- Turns a rubber tyre that meters cover film, 24 mm wide, by counted motor steps.
- Datum: the front face of an upright plate, from which the shaft sticks out.
- Shaft: 8 mm, with a 10 mm shoulder that ends at 28 mm, a flat at 63 mm and its end at 68 mm.
- The film's middle is at 42 mm, and it runs 15.5 mm from the axis.
- Tyre: 31 mm outside, 27 mm bore, 27 mm long; glued on, and needing a stop that sets its place.
- A sprung roller presses on the film with 9 N. Its arm passes in front of the tyre, no nearer to the axis than 17 mm.
- Torque 0.25 N m, 0.4 N m at peak, both ways, without slip.
- Wet with xylene; must come off from the front for a new tyre.
- 150 a year.

Film length depends on this roller running true, so bore, tyre seat and flange are turned about one axis, and the bore is reamed. Stainless 303 machines well and bears xylene.

The back face stands against the shaft's shoulder at 28 mm. From there a 27 mm seat carries the tyre to 55 mm, which covers the film's 30 to 54 mm. A flange 3 mm thick stops the tyre at its front end. It has the tyre's own 31 mm diameter, so it stays clear of the pressing arm.

In front, a 14 mm hub runs to the shaft's end. Its M3 set screw bears on the flat at 63 mm, so torque doesn't rest on friction alone. The 3 mm wall gives the screw six turns of thread. A technician reaches it from the front and draws the whole roller off. The thread is cut in a jig after turning.

The part in OpenSCAD (millimetres):

```openscad
// Feed roller. z runs along the shaft, out of the upright plate, and is 0 at the plate's front face.

$fn = 96;

SHAFT_D = 8;
FEED_D = 31;
HUB_D = 14;
ROLLER_FROM = 28;
HUB_FROM = 58;
SHAFT_END = 68;
TYRE_SEAT = 27;  // the feed roller's rubber face, behind its bright flange
TYRE_W = 27;
EDGE = 0.5;
SCREW_D = 3;
ROLLER_SCREW_OUT = (HUB_FROM + SHAFT_END) / 2;
eps = 0.01;

// Half the section of the turned piece; outer corners are chamfered.
module section() {
    bore = SHAFT_D / 2;
    seat = TYRE_SEAT / 2;
    flange = FEED_D / 2;
    hub = HUB_D / 2;
    tyre_end = ROLLER_FROM + TYRE_W;

    polygon([
        [bore + EDGE, ROLLER_FROM],
        [seat - EDGE, ROLLER_FROM],
        [seat, ROLLER_FROM + EDGE],
        [seat, tyre_end],
        [flange - EDGE, tyre_end],
        [flange, tyre_end + EDGE],
        [flange, HUB_FROM - EDGE],
        [flange - EDGE, HUB_FROM],
        [hub, HUB_FROM],
        [hub, SHAFT_END - EDGE],
        [hub - EDGE, SHAFT_END],
        [bore + EDGE, SHAFT_END],
        [bore, SHAFT_END - EDGE],
        [bore, ROLLER_FROM + EDGE]
    ]);
}

module drive_roller() {
    difference() {
        rotate_extrude() section();

        // Thread at its major diameter, from the hub's skin into the bore
        translate([0, HUB_D / 2 + eps, ROLLER_SCREW_OUT])
            rotate([90, 0, 0])
                cylinder(d = SCREW_D, h = HUB_D / 2 + eps);
    }
}

drive_roller();
```
